The nose of a cleaning robot has an air inlet on its left, and this part forms the recess behind it. The datum is the inner face of the nose's 3.5 mm sheet, which leans back 15.5°; x is from the robot's middle and z above the floor. The opening's corners are at x/z 159/456, 333/456, 333/882, 133/858 and 129/600. Along its inner side the nose sheet bends forward into a raised spine. A louvre stands in the recess, its grille reaching 34 mm behind the datum. An 80 mm fan with a 76 mm throat and screws on a 71.5 mm square is mounted at x 231, z 540. Above the opening a light bar is fixed through the nose by two M5 studs 110 mm apart on a line that rises 8.2° outward, centred at x 248, z 892, with its lead between them. At least 150 mm is free behind the datum. Splashing water gets in, and sixty are needed a year.

The recess is a shallow tray with a rim, which is what vacuum forming does well: 3.5 mm ABS, with walls at 17° and 9 mm radii so that the sheet doesn't thin badly in the corners.

It is 58 mm deep, which leaves 24 mm between grille and floor, so air from the whole grille can spread toward the one fan. The floor is still about 140 mm wide there, enough for the fan's 80 mm frame.

I don't cut one large fan hole. The floor keeps 22 holes of 11 mm, on circles of 64 and 39 mm inside the throat. They pass 21 cm² of air, and the sheet between them still stiffens the fan's seat.

The flat rim is bonded behind the nose. At the top it runs up to z 915, so the light bar's studs clamp both sheets together. On the inner side it finds no flat sheet, because the nose already bends forward into the spine at the opening's edge; I join them there with a bead of two-part methacrylate adhesive, which bonds ABS and fills gaps of a few millimetres.

Formed sheet can't follow a sharp edge between walls and rim, so the tool's edge there has a 2 mm radius. That gives 5.5 mm on the front and leaves about 4 mm of the outer side's 8 mm rim flat. The groove that it opens behind the nose sheet is up to 1.8 mm deep, and the same adhesive has to fill it as well.

The model, in CadQuery:

```python
"""Liner left. The origin is on the floor under the robot's rear axle; x to its left, y rearward, z up.
NOSE is the nose sheet's outer face, 3.5 in front of the brief's datum."""

import math
import cadquery as cq

WALL = 3.5  # formed ABS
NOSE_FOOT = (-1002, 440)
NOSE_LEAN = 15.5
RECESS = [(159, 456), (333, 456), (333, 882), (133, 858), (129, 600)]  # its inner wall carries the spine's flank on
RECESS_DEPTH, RECESS_DRAFT, RECESS_EDGE = 58, 17, 9
LINER_FLANGE = (118, 445, 341, 915)
RIM_R = 2  # the tool's edge between walls and rim
LIGHT_BAR = ((165, 880), (330, 903))
BAR_STUDS = [(-55, 0), (55, 0)]  # M5
FAN_AT, FAN_FEET = (231, 540), [(u * 35.75, v * 35.75) for u in (-1, 1) for v in (-1, 1)]  # behind the louvres


def sin(degrees):
    return math.sin(math.radians(degrees))


def cos(degrees):
    return math.cos(math.radians(degrees))


def front(y, z, lean):
    """A plane that faces forward and leans back, on which u is x, and v is z at the height z."""
    return cq.Plane(
        origin=(0, y - z * sin(lean), z - z * cos(lean)),
        xDir=(1, 0, 0),
        normal=(0, -cos(lean), sin(lean)),
    )


def on_nose(x, z):
    return x, NOSE_FOOT[1] + (z - NOSE_FOOT[1]) / cos(NOSE_LEAN)


NOSE = front(*NOSE_FOOT, NOSE_LEAN)


def liner_room(grown):
    """The recess's room behind the flange's front, grown by a wall."""
    outline = cq.Workplane("XY", origin=(0, 0, -WALL)).polyline([on_nose(*p) for p in RECESS]).close()
    if grown:
        outline = outline.offset2D(grown / cos(RECESS_DRAFT), "intersection")
    return (
        outline.extrude(-(RECESS_DEPTH + grown), taper=RECESS_DRAFT)
        .edges("not >Z")
        .fillet(RECESS_EDGE + grown)
    )


def make_liner_left():
    """The liner, drawn flat with the nose sheet's outer face on XY, then set on the nose."""
    x0, z0, x1, z1 = LINER_FLANGE
    (u0, v0), (u1, v1) = on_nose(x0, z0), on_nose(x1, z1)
    liner = (
        cq.Workplane("XY", origin=(u0, v0, -2 * WALL))
        .rect(u1 - u0, v1 - v0, centered=False)
        .extrude(WALL)
        .union(liner_room(WALL))
        .cut(liner_room(0))
    )
    for k, radius in ((-2, RIM_R), (-1, RIM_R + WALL)):  # the rim's back, which lies on the tool, and its front
        rim = liner.faces("|Z").faces(f">Z[{k}]").val()
        liner = liner.newObject(rim.innerWires()).edges().fillet(radius)

    liner = (
        liner.faces(">Z")
        .workplane(origin=(*on_nose(*FAN_AT), 0))
        .polarArray(32, 0, 360, 14)
        .hole(11)  # air for the fan
        .polarArray(19.5, 0, 360, 8)
        .hole(11)
        .pushPoints(FAN_FEET)
        .hole(5.5)
    )

    (u0, v0), (u1, v1) = (on_nose(*end) for end in LIGHT_BAR)
    liner = (
        liner.faces(">Z")
        .workplane(origin=((u0 + u1) / 2, (v0 + v1) / 2, 0))
        .transformed(rotate=(0, 0, math.degrees(math.atan2(v1 - v0, u1 - u0))))
        .pushPoints(BAR_STUDS)
        .hole(5.5)
        .pushPoints([(0, 0)])
        .hole(6)  # its lead
    )
    return cq.Workplane(obj=liner.val().moved(NOSE.location))


result = make_liner_left()
```
